We need the lower end of a hanging steel tube, 60 mm square with a 4 mm wall, made so that a gripping tool can be bolted on and taken off. Datum: the tube's axis, x forward, y across.

The tool's top plate has four M10 threads at (±40,±40) mm; the screws come from above, with 16 mm heads. Three webs, 6 mm thick, stiffen the joint at the tube's front and sides and reach 18 mm out. The tool hangs on a pivot under the joint, and an air cylinder, fixed to the tube higher up, keeps it level: it pushes the tool down behind the pivot with up to 4.7 kN. With the 0.8 kN that tool and load weigh, the pivot pulls the joint down with 5.5 kN, 8 mm in front of the axis.

When the tool turns over, a 20 mm thick crank in the plane y = 0 swings up behind the tube. At this joint it comes within 48 mm of the axis. The number is 120 a year.

The pull puts 5.5 / 4 + 5.5 × 8 / 80 / 2 = 1.65 kN on each of the two front screws, 10 mm out from the tube's face. A plate 15 mm thick sees only about 8 MPa from that, and the thickness helps it to stay flat when the tube and webs are welded on. S235 suits both.

It is 105 mm square, which leaves 12.5 mm from the screws to the edges. Their holes are 11 mm.

A plain square would reach 52.5 mm to the rear, and the crank would strike it. So a slot 24 mm wide runs in from the rear edge to x = −36. That gives the crank 2 mm on each side and 12 mm in front, and still leaves 6 mm of plate behind the tube for its weld. Outline, slot and holes come off the laser in one go.

The model, in build123d:

```python
"""Tool flange."""

from types import SimpleNamespace as Sizes
from build123d import *

CLEAR = {4: 4.5, 5: 5.5, 6: 6.6, 8: 9, 10: 11, 12: 13.5, 16: 17.5}
DROP_FLANGE_T = 15
DROP = Sizes(w=60, h=60, wall=4, r=8)
TOOL_FLANGE = 105
TOOL_SCREWS = 80
FORK_GAP = 24


def grid(w, h):
    return [(x, y) for x in (-w / 2, w / 2) for y in (-h / 2, h / 2)]


def holes(points, d):
    """Holes along z, right through."""
    with Locations(*points):
        Cylinder(d / 2, 600, mode=Mode.SUBTRACT)


t = DROP_FLANGE_T
notch_x = -DROP.w / 2 - 6
hole = CLEAR[10]

with BuildPart() as flange:
    with BuildSketch():
        RectangleRounded(TOOL_FLANGE, TOOL_FLANGE, 8)
        with Locations((notch_x, 0)):
            Rectangle(TOOL_FLANGE, FORK_GAP, align=(Align.MAX, Align.CENTER), mode=Mode.SUBTRACT)
    extrude(amount=t)
    holes(grid(TOOL_SCREWS, TOOL_SCREWS), hole)

result = flange.part
```
